In an overlock machine the distance of a sliding block from a rocking axis sets the stitch length. This part is the rocking arm that guides two such blocks, one for each feed dog, each set on its own. One per head, 1,200 a year.

It clamps on a 9.95 mm shaft and rocks ±3.7° at 100 Hz. The blocks enter from opposite sides. Each is 8 mm wide across its flats, 10 mm long with round ends of 5 mm radius, and reaches 3.7 mm in; outside, a flange of 1.1 mm lies between arm and drive link. The links are 10.9 mm apart. Block centres move between about 13.3 and 37 mm above the shaft's axis, in a straight line through it. Above, the feed bars begin 47 mm from the axis. The clamp must be tightened from below, with the shaft in place. Oil drips from above.

Since the blocks come in from both sides and each fills less than half the depth, one straight slot can serve both. They pass each other freely: 2 × 3.7 = 7.4 mm in an arm 8 mm thick. With the flanges that makes 10.2 of the 10.9 mm between the links.

The slot is 8.05 mm wide and runs from 7.8 to 43.2 mm from the axis, which covers the blocks' travel with their length. Its corners have a radius of 2 mm, cut with a 4 mm mill, so the full width begins 7.8 + 2 = 9.8 mm from the axis. That clears the blocks' flats, which are 6 mm long and reach down to 13.3 − 3 = 10.3 mm. With a radius of 3.2 mm the full width would begin only at 11 mm, and at the shortest stitch a block would bite about 0.05 mm into each corner. The arm ends at 46.2 mm, just under the feed bars. It is 16 mm wide, so each side of the slot keeps 4 mm.

The hub is 17 mm across, reamed to 10 and slit. Its clamp lug stands out at right angles to the slot, and an M4 screw enters from below. The piece is investment cast in 42CrMo4, then slot, bore and slit are milled and reamed, and it is blackened.

CAD program (FreeCAD, mm):

```python
"""Feed segment, drawn upside down: the shaft's axis is Z, and the arm points to -Y, which is up in the machine."""

import FreeCAD as App
import Part
from FreeCAD import Vector

SHAFT_D = 10
PLAY = 0.05
HUB_R = 8.5
HUB_T = 8

CLAMP_X, LUG, SLIT = -10.5, 6, 1


def upright_edges(shape):
    return [e for e in shape.Edges if abs(e.tangentAt(e.FirstParameter).z) > 0.99]


def clamp_hub():
    lug = Part.makeBox(15, 2 * LUG, HUB_T, Vector(-15, -LUG, 0))
    lug = lug.makeFillet(1, [e for e in upright_edges(lug) if e.CenterOfMass.x < -14])
    return Part.makeCylinder(HUB_R, HUB_T).fuse(lug)


def clamped(casting, slot):
    """A lever with its hub reamed, slit and tapped for the clamp screw."""
    slit = Part.makeBox(16, SLIT, HUB_T + 2, Vector(-16, -SLIT / 2, -1))
    bore = Part.makeCylinder(SHAFT_D / 2, HUB_T + 2, Vector(0, 0, -1))
    top = Vector(CLAMP_X, LUG, HUB_T / 2)
    clearance = Part.makeCylinder(4.5 / 2, LUG, top, Vector(0, -1, 0))
    thread = Part.makeCylinder(4 / 2, 2 * LUG + 1.5, top, Vector(0, -1, 0))
    return casting.cut(slot).cut(slit).cut(bore).cut(clearance).cut(thread)


SEGMENT_SLOT = (7.8, 43.2)
SLIDER_W = 8

low, high = SEGMENT_SLOT
arm = Part.makeBox(16, high + 3, HUB_T, Vector(-8, -high - 3, 0))
arm = arm.makeFillet(4, [e for e in upright_edges(arm) if e.CenterOfMass.y < -high])
casting = clamp_hub().fuse(arm).removeSplitter()

slot_w = SLIDER_W + PLAY
slot = Part.makeBox(slot_w, high - low, HUB_T + 0.6, Vector(-slot_w / 2, -high, -0.3))
slot = slot.makeFillet(2, upright_edges(slot))  # clears the blocks' flats at the shortest stitch

result = clamped(casting, slot).removeSplitter()
Part.show(result)
```
